- Front plate of the right leg of a machine's welded base. It closes the switchgear bay and carries the on-off switch.
- Datum: x from the machine's middle, y back from the tool wall's face, z from the ground, in mm.
- Behind it are the front edges, at y -234, of two upright plates: a partition whose left face is at x 485, and the side plate, whose outer face is at x 835. It covers both, from z 0 to the table's underside at z 670.
- The table overhangs to y -270. The switch's buttons stand 17 proud of this plate and must stay behind that edge.
- Switch: centre x 661, z 503; body 32 × 54 going in, flange 42 × 82 and 8 thick, two M4 × 16 screws 70 apart, one above the other.
- Load: at most half of a 3.5 t machine, 17 kN.
- Scale and oil outside. Yearly need: 40.

Two upright plates end here with free edges, and joining them turns the leg into a stiff channel. That needs a flat plate welded along both edges, so it is laser-cut from S235 and painted with the base. The two M4 holes are too small for the laser in 16 mm plate, so they are drilled 3.3 mm and tapped.

Load doesn't set its thickness: 17,000 N over (350 - 34) × 16 mm beside the switch is 3.4 N/mm². Two other things do:

- The M4 × 16 screws pass an 8 mm flange and have 8 mm left. In 16 mm plate all of that is thread, and no nuts are needed inside the switchgear bay.
- With its face at y -250 the buttons end at -267, 3 mm behind the table's edge. A plate of 20 mm would bring them out past it, where passing loads could knock them.

The opening is 34 × 56 mm, 1 mm larger than the switch's body on every side, with corners of R4. The flange covers it all round.

The model, in build123d:

```python
"""Right leg front. X is the brief's x, Y is its z, and Z points out to the front from the plate's front face, at the brief's y -250."""

from build123d import *

def grid(us, vs):
    return [(u, v) for u in us for v in vs]


def both(size, about=0):
    return (about - size, about + size)


BASE_HALF = 835
BASE_H = 700
BASE_PLATE = 16
TOP_PLATE = 30
SKIRT_H = BASE_H - TOP_PLATE
RECESS_HALF = 485
LEG_SWITCH_AT, LEG_SWITCH_SCREWS = (661, 503), grid([0], both(35))
HIGH = (Align.CENTER, Align.CENTER, Align.MAX)
CUT = Mode.SUBTRACT
FACING = {"+Z": (0, 0, 0), "-Z": (180, 0, 0), "+X": (0, 90, 0), "-X": (0, -90, 0), "+Y": (-90, 0, 0), "-Y": (90, 0, 0)}


def on(side, level, points=((0, 0),)):
    """Places on the face that looks toward side; the points give the other two coordinates in the order x, y, z."""
    k = "XYZ".index(side[1])
    return [Location((*p[:k], level, *p[k:]), FACING[side]) for p in points]


def shifted(points, by):
    return [(u + by[0], v + by[1]) for u, v in points]


def middle(span):
    return (span[0] + span[1]) / 2


def slab(xs, ys, zs, mode=Mode.ADD, radius=0, bevel=0):
    """A rectangle between two x and two y, with round or bevelled corners, extruded between two z."""
    with BuildSketch(Plane.XY.offset(min(zs))) as outline:
        with Locations((middle(xs), middle(ys))):
            Rectangle(abs(xs[1] - xs[0]), abs(ys[1] - ys[0]))
        if radius:
            fillet(outline.vertices(), radius)
        if bevel:
            chamfer(outline.vertices(), bevel)
    extrude(outline.sketch, abs(zs[1] - zs[0]), dir=(0, 0, 1), mode=mode)


def bored(places, d, depth):
    with Locations(*places):
        Cylinder(d / 2, depth, align=HIGH, mode=CUT)


with BuildPart() as plate:
    slab((RECESS_HALF, BASE_HALF), (0, SKIRT_H), (-BASE_PLATE, 0))
    slab(both(17, LEG_SWITCH_AT[0]), both(28, LEG_SWITCH_AT[1]), (-BASE_PLATE, 0), CUT, radius=4)
    bored(on("+Z", 0, shifted(LEG_SWITCH_SCREWS, LEG_SWITCH_AT)), 4, BASE_PLATE)

result = plate.part
```
